- Outer end of the right wing of a small camera aircraft, glued to the wing panel.
- From the aircraft's centreline x (right negative), the wing's leading edge y (aft) and the ground z, in mm:
- Panel face at x −348: NACA 4412, chord 123, leading edge y 0, z 62, set 2.5° nose-up.
- A carbon spar, 6 mm tube sanded to 5.9, sticks out of the panel to x −385, at y 34, z 68.3.
- The aileron's 2 mm hinge rod ends at x −355, y 100, z 60.4, and needs holding there. The panel itself reaches aft only to y 97.2; behind that the aileron runs out to x −347.6 and must turn free, clear of glue.
- Nothing may pass x −500.
- Lift at 4 g: about 8 N, centred 69 mm outside the panel face.
- Every gram here slows the roll; it will also meet the ground first.
- Air inside must be free to expand. 100 a year.

Weight decides the wall: one bead of PLA, 0.38 mm, with webs at y 34, 66 and 96. Beyond x −440 the skin grows toward 0.6 mm, where the shape curves away and where a scrape is likeliest. The tip is printed standing on a 1 mm inboard wall, and the hollow closes in a ridge, so no support is locked inside.

The lift makes 8 × 69 = 550 N mm at the joint. The spar carries it in a sleeve 37 mm long, filled up to the upper skin. The bore is 6.2 mm and ends in a cone, which prints cleanly and stops the tube. A solid block behind the rear web takes the end of the hinge rod.

Toward its end the tip sweeps back, narrows to an 18 mm chord and rises 24 mm, which lifts the outermost edge off the ground. Small holes in the end wall and the underside let the cells breathe.

The model, in CadQuery:

```python
"""Right wing tip."""

import math
import cadquery as cq

GLUE = 0.1  # bond line between printed faces
PLAY = 0.2  # a printed bore is this much wider than what is glued in it
LEAD_IN = 0.4  # chamfer on tubes and at the mouths of their bores
SKIN = 0.38
RIB = 1.0  # end wall that a shell is printed on
LE_Z, INCIDENCE, TE_THICK = 62, 2.5, 0.9
THICK, CAMBER = 0.12, 0.04  # NACA 4412
TIP_X = 348
TIP_ROWS = [(TIP_X + GLUE, 0, 123, 0), (375, 1, 123, 0), (402, 3, 124, 0), (429, 8, 126, 2), (454, 16, 127, 6), (471, 28, 125, 11), (485, 46, 120, 17), (494, 66, 113, 21), (500, 86, 104, 24)]  # x, leading edge, trailing edge, rise
TIP_HOLLOW_X, TIP_WEBS, TIP_SWEEP_X, TIP_END_SKIN = 480, (66, 96), 440, 0.6  # the skin thickens where the tip sweeps up and back
TIP_SEAM_X, TIP_SEAM_W, TIP_SEAM_H = 471, 0.8, 0.15
BREATHER_D = 2.5
TIP_BREATHERS = ((356, 15), (356, 75))
TIP_VENTS = ((50, 65),)
SPAR_Y = 34
SPAR_Z = 68.3
OUTER_SPAR_D, OUTER_SPAR_X = 6, (70, 385)
AILERON_X = 186
AILERON_Y = 100
AILERON_Z = 60.4
HINGE_ROD_D = 2
HINGE_NOSE_R = 2.4
HINGE_SEAT = 7
X = cq.Vector(1, 0, 0)
FAR = 600


def block(x=(-FAR, FAR), y=(-FAR, FAR), z=(-FAR, FAR)):
    """A box between limits; an axis that is left out is unbounded."""
    return cq.Workplane("XY", origin=(x[0], y[0], z[0])).box(x[1] - x[0], y[1] - y[0], z[1] - z[0], centered=False)


def about(centre, width):
    return centre - width / 2, centre + width / 2


def even(rows, count):
    """Rows at even steps, on curves that pass through the given rows and never overshoot them."""
    steps = [math.hypot(b[0] - a[0], max(abs(v - u) for u, v in zip(a[1:], b[1:]))) for a, b in zip(rows, rows[1:])]
    rates = [[(v - u) / h for u, v in zip(a, b)] for a, b, h in zip(rows, rows[1:], steps)]
    slopes = [rates[0], *([2 * p * q / (p + q) if p * q > 0 else 0 for p, q in zip(a, b)] for a, b in zip(rates, rates[1:])), rates[-1]]
    out = []
    for i in range(count):
        s, k = i * sum(steps) / (count - 1), 0
        while k < len(steps) - 1 and s > steps[k]:
            s, k = s - steps[k], k + 1
        t, h = s / steps[k], steps[k]
        out.append([(1 + 2 * t) * (1 - t) ** 2 * a + t * (1 - t) ** 2 * h * p + t * t * (3 - 2 * t) * b + t * t * (t - 1) * h * q
                    for a, b, p, q in zip(rows[k], rows[k + 1], slopes[k], slopes[k + 1])])
    return out


def foil(x, front, back, height, thick, camber=0, wall=0, swell=(1, 1)):
    """A NACA four-digit section at x over the chord line height(y). With wall: the room inside that skin."""
    chord = back - front

    def half(u):
        return 5 * thick * chord * (0.2969 * u ** 0.5 - 0.126 * u - 0.3516 * u ** 2 + 0.2843 * u ** 3 - 0.1036 * u ** 4) + TE_THICK / 2 * u

    def point(s):
        u = s * s
        arch = camber * chord * (1 - ((u - 0.4) / (0.4 if u < 0.4 else 0.6)) ** 2)
        mean, lean = sum(swell) / 2, (swell[0] - swell[1]) / 2 * math.tanh(4 * s)
        return cq.Vector(x, front + u * chord, height(front + u * chord) + arch + math.copysign(half(u), s) * (1 + (mean + lean - 1) * (1 - u ** 4)))

    end = 1.0
    while wall and (point(end) - point(-end)).Length < 2 * wall + 1.3:
        end -= 0.001
    places = [end * k / 10 for k in range(-10, 11)]
    points = [point(s) + (point(s + 0.001) - point(s - 0.001)).normalized().cross(X) * wall for s in places]
    return cq.Wire.assembleEdges([cq.Edge.makeSpline(points, parameters=list(range(21))), cq.Edge.makeLine(points[-1], points[0])])


def wing_section(x, front, back, rise=0, wall=0, swell=(1, 1)):
    return foil(x, front, back, lambda y: LE_Z + rise - y * math.tan(math.radians(INCIDENCE)), THICK, CAMBER, wall, swell)


TIP_STATIONS = even(TIP_ROWS, 18)


def tip_body():
    return cq.Workplane(obj=cq.Solid.makeLoft([wing_section(*row) for row in TIP_STATIONS]))


def tip_seam():
    """The ridge that runs round a wing tip where it turns up."""
    a, b = next((a, b) for a, b in zip(TIP_STATIONS, TIP_STATIONS[1:]) if b[0] >= TIP_SEAM_X)
    rows = [[u + (v - u) * (x - a[0]) / (b[0] - a[0]) for u, v in zip(a, b)] for x in about(TIP_SEAM_X, TIP_SEAM_W)]
    return cq.Workplane(obj=cq.Solid.makeLoft([wing_section(x, front - TIP_SEAM_H, back + TIP_SEAM_H, rise, -TIP_SEAM_H) for x, front, back, rise in rows], True))


def tip_room():
    """The hollow of a wing tip, which closes in a ridge."""
    growth = (TIP_END_SKIN - SKIN) / (TIP_HOLLOW_X - TIP_SWEEP_X)
    sections = [wing_section(*row, wall=SKIN + growth * max(row[0] - TIP_SWEEP_X, 0)) for row in TIP_STATIONS if row[0] < TIP_HOLLOW_X]
    x, front, back, rise = TIP_STATIONS[len(sections)]
    ridge = wing_section(x, front + 4, back - 10, rise + 1, swell=(0.1, 0.1))
    return cq.Workplane(obj=cq.Solid.makeLoft(sections)).union(cq.Workplane(obj=cq.Solid.makeLoft([sections[-1], ridge], True)))


def web(y, end, wall=SKIN):
    return block((0, end), about(y, wall))


def sleeve(end, y, z, d, wall=SKIN):
    """The wall round a spar, filled up to the upper skin."""
    return (
        cq.Workplane("ZY", origin=(end, y, z))
        .circle((d + PLAY) / 2 + wall)
        .extrude(end)
        .union(block((0, end), about(y, 0.8 * d + wall), (z, FAR)))
    )


def spar_bore(mouth, end, y, z, d):
    """A blind bore with a countersink at its mouth.

    The cone that closes it prints without support, and the chamfer of a tube that ends there rests in it.
    """
    r = d / 2
    return (
        cq.Workplane("XY", origin=(0, y, z))
        .polyline([
            (mouth - LEAD_IN, 0),
            (mouth - LEAD_IN, r + 2 * LEAD_IN),
            (mouth + LEAD_IN, r),
            (end - LEAD_IN, r),
            (end - LEAD_IN + r - 0.2, 0.2),
            (end - LEAD_IN + r - 0.2, 0),
        ])
        .close()
        .revolve(360, (0, 0, 0), (1, 0, 0))
    )


HINGE_ROD_X = (AILERON_X - HINGE_SEAT, TIP_X + HINGE_SEAT)


def make_left_wing_tip():
    root = TIP_ROWS[0][0]

    room = tip_room().cut(block((0, root + RIB)))
    for y in TIP_WEBS:
        room = room.cut(web(y, TIP_ROWS[5][0]))
    room = (
        room.cut(web(SPAR_Y, TIP_ROWS[4][0]))
        .cut(sleeve(OUTER_SPAR_X[1] + 3.5, SPAR_Y, SPAR_Z, OUTER_SPAR_D))
        .cut(block((0, HINGE_ROD_X[1] + RIB), (TIP_WEBS[-1], AILERON_Y + HINGE_NOSE_R)))
    )

    breathers = cq.Workplane("XY").pushPoints(TIP_BREATHERS).circle(BREATHER_D / 2).extrude(LE_Z - 2)
    hinge_bore = (
        cq.Workplane("YZ", origin=(0, AILERON_Y, AILERON_Z))
        .circle((HINGE_ROD_D + PLAY) / 2)
        .extrude(HINGE_ROD_X[1] + GLUE)
    )
    # Holes in an end wall that let the cells behind it breathe.
    vents = cq.Workplane("YZ", origin=(root - 1, 0, 0)).pushPoints(TIP_VENTS).circle(1).extrude(1 + RIB + GLUE)

    return (
        tip_body()
        .union(tip_seam())
        .cut(room)
        .cut(spar_bore(root, OUTER_SPAR_X[1], SPAR_Y, SPAR_Z, OUTER_SPAR_D + PLAY))
        .cut(breathers)
        .cut(hinge_bore)
        .cut(vents)
    )


result = make_left_wing_tip().mirror("YZ")
```
